A toy rover's deck is made of frames set end to end. This part fills the gap between two of them and gives the owner places to build on at both sides.

Measured from the middle of the gap:
- The frames' end faces are 8.2 mm apart; the frames are 39.8 mm wide.
- Three pins cross the gap at 0 and 8 mm to either side. Their shanks are 4.7 mm, with sprung pads 5.0 mm across halfway through the gap. A collar 5.9 mm across reaches 0.7 mm into one face of this part.
- Two free holes are wanted beyond the frames on each side, on the same 8 mm pitch: 4.9 mm, with recesses 6.2 x 0.8 mm.
- The part must end inside the tyres' inner faces, 38 mm out on both sides.
- The deck's top is 3.9 mm above the pins.

A hand on the deck sends 17 N of shear across the gap. Indoor use; 10,000 a year.

Three pin holes in the middle and two free ones outside the frames on each side put the end holes at 32 mm. The 8 mm pitch then gives a row of nine. With round ends 7.4 mm wide, the beam is 71.4 mm long and ends 2.3 mm inside each tyre's inner face. It is 7.8 mm thick, so it slips into the 8.2 mm gap.

All holes are alike and recessed at both faces, so the collar fits whichever way round the beam goes in.

It is injection moulded in ABS, which is stiff and holds its hole sizes. A solid bar would sink between the holes, so both faces have pockets 3 mm deep there. They leave a 1.8 mm web, side walls of about 1.1 mm and a round boss about each hole. The mould parts at the top face, with 0.5 degrees of draft on the outside. The holes are drafted from their middle, where two core pins meet.

CAD program (CadQuery, mm):

```python
"""Cross beam, drawn as it lies in the mould: its length along x, its holes along z, and the middle of the gap at the origin.
In the rover y points up and z along the deck."""

import math
import cadquery as cq

PITCH = 8
THICK = 7.8  # of a beam, along its holes
BEAM_W = 7.4
HOLE_D = 4.9
RECESS_D = 6.2
RECESS_DEPTH = 0.8
LAND = THICK / 2 - RECESS_DEPTH  # from the middle of a hole to the floor of its recess
END_GAP = PITCH - THICK  # an element is this much shorter than its pitches
DRAFT = 0.5
SLOPE = math.tan(math.radians(DRAFT))
CROSS_BEAM_HOLES = [(k * PITCH, 0) for k in range(-4, 5)]
POCKET_W = 5.2
POCKET_DEPTH = 3
POCKET_DRAFT = 1
BOSS_D = 7.2


def pin_hole():
    """The standard pin hole along z, with a recess at each mouth; it is drafted from its middle, where two core pins meet."""
    top = LAND + RECESS_DEPTH + END_GAP
    return (
        cq.Workplane("XZ")
        .polyline([
            (0, 0),
            (HOLE_D / 2, 0),
            (HOLE_D / 2 + LAND * SLOPE, LAND),
            (RECESS_D / 2, LAND),
            (RECESS_D / 2 + 2 * SLOPE, top),
            (0, top),
        ])
        .close()
        .revolve(360, (0, 0), (0, 1))
        .mirror("XY", union=True)
    )


def pocket_round_bosses(length, width, depth, bosses):
    """A drafted pocket from z = 0 down, in which the bosses of a row of holes along x are left standing."""
    growth = depth * math.tan(math.radians(POCKET_DRAFT))
    boss = cq.Solid.makeCone(BOSS_D / 2 + growth, BOSS_D / 2, depth)
    row = (
        cq.Workplane("XY", origin=(0, 0, -depth))
        .rarray(PITCH, PITCH, bosses, 1)
        .eachpoint(lambda loc: boss.moved(loc))
    )
    return cq.Workplane("XY").rect(length, width).extrude(-depth, taper=POCKET_DRAFT).cut(row)


path = CROSS_BEAM_HOLES

hole, pocket = pin_hole(), pocket_round_bosses(PITCH / 2, POCKET_W, POCKET_DEPTH, 2)
links = [((a[0] + b[0]) / 2, (a[1] + b[1]) / 2) for a, b in zip(path, path[1:])]
pocket_pair = pocket.translate((0, 0, THICK / 2)).mirror("XY", union=True)

pockets = cq.Workplane("XY").pushPoints(links).eachpoint(lambda loc: pocket_pair.val().moved(loc))
holes = cq.Workplane("XY").pushPoints(path).eachpoint(lambda loc: hole.val().moved(loc))

result = (
    cq.Workplane("XY", origin=(0, 0, THICK / 2))
    .slot2D(path[-1][0] - path[0][0] + BEAM_W, BEAM_W)
    .extrude(-THICK, taper=DRAFT)
    .cut(pockets)
    .cut(holes)
)
```
